In a satellite's momentum wheel, a wave washer preloads two small ball bearings with 4 N, but launch pulls the 22 g rotor back toward the housing wall with about 9 N. We need the piece between washer and rear bearing that passes on the preload and also stops the rotor after 0.01 mm of lift. Measured from the wall: the washer, 6.8 mm outside and 5.4 inside, fills the first 0.5 mm; the bearing's outer ring, 7 mm across, begins at 1.1 mm; the surrounding bore is 9 mm across and 1.4 deep; and a clamping washer 4.2 mm across turns in the middle. Two are needed a year, for use in vacuum.

One piece can do both jobs if its floor carries the preload and its rim acts as the stop. I turn it from stainless steel 303, with rim, pocket and bore in one chucking so that they are square to each other.

- The floor is 0.6 thick and fills the space between washer and bearing. Its 5.8 bore leaves 0.8 round the turning washer, so it presses on the outer ring alone.
- The pocket is 7 across, which gives the wave washer 0.1 all round.
- The rim is 8.9 across and slides in the 9 bore. It ends 0.01 short of the wall.

At 9 N the 4 N spring gives way, the rim meets the wall and the lift ends there. No lathe holds that 0.01 across a stack of parts, so the rim is lapped to the measured lift at assembly. Lapping only shortens it, and the 1.09 overall in the program is the finished length, with nothing to spare. So the outer ring's depth from the wall, 1.1 by the drawing, is measured first, and the cup is turned 0.04 longer than that depth, with the extra in the rim and the floor still 0.6. That leaves 0.05 to lap off.

The part in FreeCAD (millimetres):

```python
"""Spring cup."""

import FreeCAD as App
import Part
from FreeCAD import Vector

BEARING_D = 7
WAVE_GAP = 0.5
CUP_SEAT = 9
CUP_BORE = 5.8
CUP_FLOOR = 0.6
CUP_LIFT = 0.01


def sleeve(outside, bore, length, start=0):
    base = Vector(0, 0, start)
    piece = Part.makeCylinder(outside / 2, length, base)
    if bore:
        piece = piece.cut(Part.makeCylinder(bore / 2, length, base))
    return piece


REAR_BEARING = WAVE_GAP + CUP_FLOOR
CUP_D = CUP_SEAT - 0.1


def make_spring_cup():
    """Its floor bears on the rear outer ring alone. Its rim, round the wave washer, stops on the housing's wall when launch lifts the rotor by 0.01."""
    cup = sleeve(CUP_D, CUP_BORE, REAR_BEARING - CUP_LIFT, CUP_LIFT)
    return cup.cut(Part.makeCylinder(BEARING_D / 2, WAVE_GAP))


result = make_spring_cup()
Part.show(result)
```
